Please design the lid that closes the back of a small robot's shoulder joint. It comes off for service of the joint's electronics.

Datum: the joint's axis is z, and x runs along the arm. The cover sits on a flat face of the cast arm at z = -35 and bulges toward -z. The casting's outline there is round about the axis with a radius of about 44 mm, narrows to ±38 at x = 80, and closes in a curve near x = 108. The two surfaces should run on smoothly.

The casting has M2.5 threads, 5 mm deep, at (-38, 0), (78, 32) and (78, -32). Inside, the joint's motor, 64 mm across and centred on the axis, stands through the seat plane to z = -47. Behind it, electronics 49 mm across and their leads reach z = -71.5. A 3 mm lead runs from them along the centre line and leaves through the seat plane near x = 77.

It carries no load but knocks, is painted to match the arm, and stands in full view. 120 a year.

A doubly curved shell in full view, 120 times a year, suits powder-printed PA12: no tool, no draft, and the paint hides the grain.

The cover continues the arm's curved surface beyond the seat plane to about z = -78. With a 2.5 mm wall that leaves some 3 mm over the leads at the axis. Toward x = 108 it runs down to the casting, following the lead as it leaves.

Three solid bosses of 10 mm diameter stand inside at the casting's threads. The one at the round end passes the motor with 1 mm to spare. Each screw clamps 4 mm of nylon, so an M2.5 × 8 has 4 mm left in the metal. The heads sink in wells 5.4 mm across.

The bosses sit close to the edge, where the surface is steep. A round well there would run out in a paper-thin lip. So from 10.5 mm above the seat at the round end, and 12.5 mm at the other two, the wells open outward and the lip ends in a flat land. The joint is a plain butt face with no seal.

The part in build123d (millimetres):

```python
"""Upper arm cover."""

import math
from bisect import bisect
from collections import namedtuple
from functools import cache
from itertools import accumulate
from build123d import *

UPPER_ARM = 210
COVER_WALL = 2.5
COVER_GRIP = 4
UPPER_COVER = -35
COVER_SCREWS = {"Shoulder cap": ((130, 0), (46, 35), (46, -35)), "Upper arm cover": ((-38, 0), (78, 32), (78, -32)),
                "Upper arm cap": ((246, 0), (150, 30), (150, -30)), "Elbow cover": ((-38, 0), (48, 29), (48, -29)),
                "Wrist cap": ((106, 0), (40, 28), (40, -28)), "Wrist cover": ((-31, 0), (45, 29), (45, -29))}
COVER_WELL, COVER_LIPS = 5.4, {"Upper arm cover": (10.5, 12.5, 12.5), "Elbow cover": (10.5, 7, 7), "Wrist cover": (8, 7, 7)}
UPPER_ARM_ROWS = ((0, 45, -77, 13, -1, 3, 4), (30, 43, -78, 11, -13, 2.7, 3.4), (56, 39, -78, 5, -30, 2.2, 2.2), (80, 38, -76, 11, -30, 2.2, 2),
                  (97, 37, -63, 28, -14, 2, 2), (110, 37, -30, 41, 9, 2, 2.2), (122, 38, -2, 45, 21, 2.2, 2.5), (140, 37, 11, 46, 25, 3, 2.6),
                  (175, 39, 10, 46, 24, 4, 2.6), (UPPER_ARM, 43, 10, 46, 23, 4, 2.6))
METRIC = {2: (0.4, 2.4, 3.8, 4.3, 1.5), 2.5: (0.45, 2.9, 4.5, 5, 2), 3: (0.5, 3.4, 5.5, 6, 2.5), 4: (0.7, 4.5, 7, 8, 3),
          6: (1, 6.6, 10, 11, 5), 8: (1.25, 9, 13, 15, 6)}
Holes = namedtuple("Holes", "plane points d depth tap sunk head ream", defaults=(0, 0, 0, False))


def level(z, up=1):
    return Plane(origin=(0, 0, z), x_dir=(1, 0, 0), z_dir=(0, 0, up))


def span(pair):
    return pair[1] - pair[0]


def chamfered(profile):
    """The points of a profile whose corners may carry a chamfer as their third number."""
    out = []
    for before, here, after in zip(profile[-1:] + profile[:-1], profile, profile[1:] + profile[:1]):
        p = Vector(*here[:2])
        out += [tuple(p + (Vector(*q[:2]) - p).normalized() * here[2])[:2] for q in (before, after)] if len(here) > 2 else [here]
    return out


def turned(profile):
    """The half section of a round piece, from (radius, z) points."""
    return Face(Wire.make_polygon([(r, 0, z) for r, z in chamfered(profile)]))


def round_body(profile, at=Location()):
    return at * Solid.revolve(turned(profile), 360, Axis.Z)


def block(x, y, z):
    return Solid.make_box(span(x), span(y), span(z), Plane(origin=(x[0], y[0], z[0])))


def drilled(*sets):
    """The room that drills, taps and counterbores take away."""
    out = []
    for h in sets:
        core = (h.d - METRIC[h.d][0]) / 2 if h.tap else h.d / 2
        mouth = [(h.head / 2, 0), (h.head / 2, -h.sunk), (h.d / 2, -h.sunk)] if h.sunk else [(h.d / 2, 0)]
        thread = [(h.d / 2, -h.tap), (core, -h.tap)] if h.tap else []
        tool = round_body([(0, 0), *mouth, *thread, (core, -h.depth), (0, -h.depth - 0.6 * core)])
        out += [h.plane.location * Pos(*p) * tool for p in h.points]
    return out


def half_section(row, side):
    """One flank of a link's cross-section, from its lowest z to its highest."""
    x, half, z0, z1, mid, below, above = row
    fine = []
    for k in range(401):
        s, c = -math.cos(k * math.pi / 400), math.sin(k * math.pi / 400) * (k < 400)
        n, high = (below, mid - z0) if s < 0 else (above, z1 - mid)
        r = (abs(s) ** n + c ** n) ** (-1 / n)
        fine.append(complex(side * half * r * c, mid + high * r * s))
    run = [0, *accumulate(abs(b - a) for a, b in zip(fine, fine[1:]))]
    spots = [(bisect(run, s := run[-1] * k / 14) - 1, s) for k in range(1, 14)]
    points = [fine[0], *(fine[i] + (fine[i + 1] - fine[i]) * ((s - run[i]) / (run[i + 1] - run[i])) for i, s in spots), fine[-1]]
    ways = [Vector(0, way * side * run[-1] / 14, 0) for way in (1, -1)]
    return Edge.make_spline([Vector(x, p.real, p.imag) for p in points], ways, parameters=list(range(15)), scale=False)


def even(rows, count):
    """Rows at even steps, on curves that pass through the given ones and never overshoot them."""
    steps = [math.hypot(b[0] - a[0], max(abs(v - u) for u, v in zip(a[1:4], b[1:4]))) for a, b in zip(rows, rows[1:])]
    rates = [[(v - u) / h for u, v in zip(a, b)] for a, b, h in zip(rows, rows[1:], steps)]
    level = [1, 0, 0, 0, 0, 0, 0]
    slopes = [level, *([2 * p * q / (p + q) if p * q > 0 else 0 for p, q in zip(a, b)] for a, b in zip(rates, rates[1:])), level]
    out = []
    for i in range(count):
        s, k = i * sum(steps) / (count - 1), 0
        while k < len(steps) - 1 and s > steps[k]:
            s, k = s - steps[k], k + 1
        t, h = s / steps[k], steps[k]
        out.append([(1 + 2 * t) * (1 - t) ** 2 * a + t * (1 - t) ** 2 * h * p + t * t * (3 - 2 * t) * b + t * t * (t - 1) * h * q
                    for a, b, p, q in zip(rows[k], rows[k + 1], slopes[k], slopes[k + 1])])
    return out


def inset(row, fine, wall):
    """The row of the room that lies one wall inside the skin."""
    near = [(r, math.sqrt(wall ** 2 - (r[0] - row[0]) ** 2)) for r in fine if abs(r[0] - row[0]) < wall]
    return [row[0], min(r[1] - w for r, w in near), max(r[2] + w for r, w in near), min(r[3] - w for r, w in near), *row[4:]]


@cache
def skin(rows, wall=0):
    """A link's smooth body along X. An end whose section is not a plain circle closes as a barrel about its joint's axis."""
    laid = even(rows, 28)
    if wall:
        fine = even(rows, 600)
        laid = [inset(r, fine, wall) for r in laid]
    flanks = [[half_section(r, side) for side in (1, -1)] for r in laid]
    faces = [f for f in Solid.make_loft([Wire(pair) for pair in flanks]).faces() if f.geom_type != GeomType.PLANE]
    for end, way in ((0, 1), (-1, -1)):
        if rows[end][5:] == (2, 2):
            faces.append(Face(Wire(flanks[end])))
        else:
            faces.append(Face.revolve(flanks[end][0], 180, Axis((rows[end][0], 0, 0), (0, 0, way))))
    return Solid(Shell(faces)).fix()


FAR = 300  # beyond any link


def bosses(*names):
    return [Solid.make_cylinder(5, 2 * FAR, Plane(origin=(x, y, -FAR))) for name in names for x, y in COVER_SCREWS[name]]


def zone(x, z):
    return block(x, (-FAR, FAR), z)


name = "Upper arm cover"
rows = UPPER_ARM_ROWS
z = UPPER_COVER
side = -1
x = (-FAR, FAR)

room = skin(rows, COVER_WALL).cut(*bosses(name))
with BuildPart() as shell:
    add(skin(rows))
    add(zone(x, sorted((z, side * FAR))), mode=Mode.INTERSECT)
    add(room, mode=Mode.SUBTRACT)
    add(drilled(Holes(level(z + side * 50, side), COVER_SCREWS[name], METRIC[2.5][1], 51, sunk=50 - COVER_GRIP, head=COVER_WELL)), mode=Mode.SUBTRACT)
    for (u, v), lip in zip(COVER_SCREWS[name], COVER_LIPS.get(name, ())):
        with BuildSketch(level(z + side * lip)), Locations((u, v)):
            Rectangle(2 * COVER_WELL, COVER_WELL, rotation=math.copysign(90, v) if v else 180, align=(Align.MIN, Align.CENTER))
        extrude(amount=side * 50, mode=Mode.SUBTRACT)

result = shell.part
```
